The base plate of a palletizing robot, 300 mm wide and 20 mm thick, carries a tall column and flexes under it. A part below must stiffen it in bending and twist, and must keep hands out of the moving cable chain that dips through a slot in the plate, and off the drive belt that runs just above the plate beside that slot.

Datum: the middle of the plate's underside, 75 mm above the floor.

- Threads: M8, eight along at 140 mm pitch, in two rows 270 mm apart.
- The chain reaches 44 mm below the underside.
- Castors swivel at both ends; their sweep begins 551 mm from the middle.
- At least 15 mm must stay free above the floor.
- Load: up to 1340 N m from the column's foot in an emergency stop (estimate).
- Wet mopping around it. Yearly need: 1000.

A thicker plate would add much weight for little stiffness. Closing the plate to a box puts metal far from it instead, so this is a hat section, laser cut and bent from 3 mm S235.

It is 226 mm wide and 55 mm deep, which leaves 8 mm under the chain and 20 mm over the floor. Together with the plate it has a second moment of about 3.0 million mm⁴, against 300 x 20³ / 12 = 200,000 for the plate alone, some fifteen times as much. The closed shape also resists twist. Sixteen screws through the 37 mm flanges tie the two together.

At each end the floor of the hat is bent up as a 206 mm wide flap that stops 2 mm short of the plate and keeps hands out. Over the flaps it is 1092 mm long, 5 mm clear of the castors. Powder coating stands the mopping.

The model, in CadQuery:

```python
"""Keel. A hat section that closes the base plate to a box, stiff in bending and twist under the column. Its end flaps keep hands from chain and belt"""

import cadquery as cq

CLEARANCE = {3: 3.4, 4: 4.5, 5: 5.5, 6: 6.6, 8: 9, 10: 11}
CABINET = (1410, 300)
KEEL, KEEL_WALL, KEEL_FLAP, KEEL_SCREWS = (1080, 226, 55), 3, 206, (140, 270, 8, 2)

(length, width, depth), t = KEEL, KEEL_WALL
half = [(width / 2, -depth), (width / 2, -t), (CABINET[1] / 2, -t), (CABINET[1] / 2, 0), (width / 2 - t, 0), (width / 2 - t, t - depth)]

hat = (
    cq.Workplane("YZ")
    .polyline(half + [(-y, z) for y, z in reversed(half)])
    .close()
    .extrude(length / 2, both=True)
)
for k, radius in ((0, 2 * t), (1, t), (4, 2 * t), (5, t)):
    y, z = half[k]
    corners = cq.selectors.NearestToPointSelector((0, y, z)) + cq.selectors.NearestToPointSelector((0, -y, z))
    hat = hat.edges(corners).fillet(radius)

flaps = (
    cq.Workplane("XY", origin=(0, 0, -depth))
    .box(length + 4 * t, KEEL_FLAP, depth - 2, centered=(True, True, False))
    .edges("|Y and <Z")
    .fillet(2 * t)
)
inside = (
    cq.Workplane("XY", origin=(0, 0, t - depth))
    .box(length + 2 * t, KEEL_FLAP, depth, centered=(True, True, False))
    .edges("|Y and <Z")
    .fillet(t)
)

keel = (
    hat.union(flaps.cut(inside))
    .copyWorkplane(cq.Workplane("XY"))
    .rarray(*KEEL_SCREWS)
    .hole(CLEARANCE[8], KEEL_WALL)
)

result = keel
```
